This ring closes the edge of a vacuum lifter's suction plate against glass, doors and stone.
- It sits in a channel 7 mm deep, between a rounded rectangle of 301 x 156 mm (corners R28) and one of 269 x 124 mm (R12).
- Inside the channel a rubber mat stands 4 mm below the plate. The mat must meet the work under vacuum and stop further squeeze.
- Seal at -70 kPa on smooth glass and over relief up to 1 mm.
- The user changes it by hand; it must stay in when the lifter is picked up.
- Damp sites, 0 to 40 °C.
- 300 a year, plus spares.

Relief of 1 mm needs something that gives easily, so I take closed-cell EPDM sponge: soft, and air cannot creep through it. It is cut from sheet as one ring, because a glued joint would be the first place to leak, and sheet needs no mould.

The height adds up from the neighbours. 7 mm fill the channel, 4 mm bring the ring level with the mat, and 4 mm more are there to be squeezed, 15 mm in all. The mat stops the squeeze at 4/15, or 27%. A valley 1 mm deep still leaves 3 mm of squeeze at its bottom.

The ring is 16.6 mm wide for a 16 mm channel, 0.3 mm over on each side. That light press helps double-sided tape to keep it in place, and fingers can still pull it out.

CAD program (build123d, mm):

```python
"""Seal."""

from build123d import *

PAD_L, PAD_W, PAD_R = 305, 160, 30
RIM, SEAL_W, SEAL_H = 2, 16, 15  # seal in a channel behind the rim
SEAL_PRESS = 0.3  # the replaceable seal is this much wider than its channel on each side
MAT_INSET = RIM + SEAL_W


def pad_outline(inset=0):
    """Length, width and corner radius of the pad's outline, so far inside."""
    return PAD_L - 2 * inset, PAD_W - 2 * inset, PAD_R - inset


with BuildPart() as seal:
    with BuildSketch():
        RectangleRounded(*pad_outline(RIM - SEAL_PRESS))
        RectangleRounded(*pad_outline(MAT_INSET + SEAL_PRESS), mode=Mode.SUBTRACT)
    extrude(amount=SEAL_H)

result = seal.part
```
